- Eight screws in a group clamp a robot's ductile iron upper arm to its shoulder reducer. This part lies under their heads and protects the iron. There are three groups to an arm, so 900 parts a year.
- Datum: the joint's axis, with the group's middle line at 0°.
- Two M16 screws at 86 mm radius, at ±10.5°; heads 24 mm, holes in the iron 17.5 mm.
- Six M10 screws at 112 mm radius, at ±6.5°, ±19.5° and ±32.5°; heads 16 mm, holes in the iron 11 mm.
- Preload: 119 kN for each M16, 44 kN for each M10.
- It lies in a flat milled pocket, from 68 to 128 mm out along the middle line and 156 mm across, with 24 mm corner radii.
- In the open, with some splashing.

Under a bare M16 head the ring of contact is only 212 mm², so 119 kN presses with 560 MPa. That is close to what ductile iron stands before it creeps and the screw loosens. A 5 mm plate spreads the load over a circle of at least 29 mm, or 420 mm², which halves the pressure on the iron. The plate itself takes the full pressure under the head, so it is C45 and not soft sheet.

One plate for all eight screws goes in as a single piece on an upright face, where loose washers would fall out. Its outer edge is a 22 mm wide arc along the M10 row, 3 mm beyond their heads. The inner part narrows round the two M16 screws. It measures about 53 × 142 mm and drops into the pocket with play all round. The holes match those in the iron.

The outline is a plain laser cut. Blackening adds no soft layer under the heads, as paint would.

The model, in build123d:

```python
"""Lower kidney plate."""

from dataclasses import replace
from math import cos, radians, sin
from build123d import *

CLEARANCE = {3: 3.4, 4: 4.5, 5: 5.5, 6: 6.6, 8: 9, 10: 11, 12: 13.5, 16: 17.5}  # ISO 273, medium
KIDNEY_THICK = 5
LARGE_2, SMALL_2 = (86, (-10.5, 10.5)), (112, (-32.5, -19.5, -6.5, 6.5, 19.5, 32.5))  # radius, angles in a group


def polar(r, angle):
    return r * cos(radians(angle)), r * sin(radians(angle))


def grouped(pattern, groups):
    return [polar(pattern[0], group + angle) for group in groups for angle in pattern[1]]


CENTRE = [(0, 0)]


def local(features, on):
    """The features in the coordinates of the piece that stands on that frame."""
    return [replace(c, place=on.location.inverse() * c.place) for c in features]


def outline(points):
    """A polygon; a third number rounds that corner."""
    with BuildSketch() as sketch:
        Polygon(*[p[:2] for p in points], align=None)
        for x, y, *radius in points:
            if radius:
                fillet(sketch.vertices().sort_by_distance((x, y, 0))[0], radius[0])
    return sketch.sketch


def discs(d, at=CENTRE, bore=0):
    with BuildSketch() as sketch:
        with Locations(*at):
            Circle(d / 2)
            if bore:
                Circle(bore / 2, mode=Mode.SUBTRACT)
    return sketch.sketch


def slabs(sketch, z0, z1, draft=0, on=Plane.XY, edge=0):
    """The sketch extruded from one height of a frame to another, narrowing by the draft, with the far edge rounded."""
    way, solids = (0, 0, abs(z1 - z0)), []
    for face in sketch.faces():
        solid = Solid.extrude(face, way)
        if draft:
            solid = solid.draft(solid.faces().sort_by(Axis.Z)[1:-1], Plane.XY, draft)
        if edge:
            solid = solid.fillet(edge, solid.faces().sort_by(Axis.Z)[-1].edges())
        solids.append(on.location * Pos(0, 0, z0) * (solid if z1 > z0 else solid.mirror(Plane.XY)))
    return solids


def pad(sketch, z0, z1, draft=0, on=Plane.XY, edge=0):
    add(slabs(sketch, z0, z1, draft, on, edge))


def recess(sketch, z0, z1, draft=0, on=Plane.XY, edge=0):
    add(slabs(sketch, z0, z1, draft, on, edge), mode=Mode.SUBTRACT)


def machine(features, on=Plane.XY):
    """Takes the features out of the piece that stands on that frame."""
    for kind in ("pocket", "flute", "bore", "seat", "counterbore", "drill", "ream", "tap"):
        if tools := [c.solid() for c in local(features, on) if c.kind == kind]:
            add(tools, mode=Mode.SUBTRACT)


def plate(shape, thick, *holes, features=()):
    with BuildPart() as part:
        pad(shape, 0, thick)
        for hole in holes:
            recess(hole, 0, thick)
        machine(features)
    return part.part


large = LARGE_2
small = SMALL_2

(r0, inner), (r1, outer) = large, small
with BuildSketch() as shape:
    SlotArc(Edge.make_three_point_arc(polar(r1, outer[0]), (r1, 0), polar(r1, outer[-1])), 22)
    add(outline([polar(r1, outer[0]), (r1, 0), polar(r1, outer[-1]), (r1 * 0.74, r1 * 0.52, 10), (r0 - 16, 30, 20), (r0 - 16, -30, 20), (r1 * 0.74, -r1 * 0.52, 10)]))

result = plate(shape.sketch, KIDNEY_THICK, discs(CLEARANCE[16], grouped(large, [0])), discs(CLEARANCE[10], grouped(small, [0])))
```
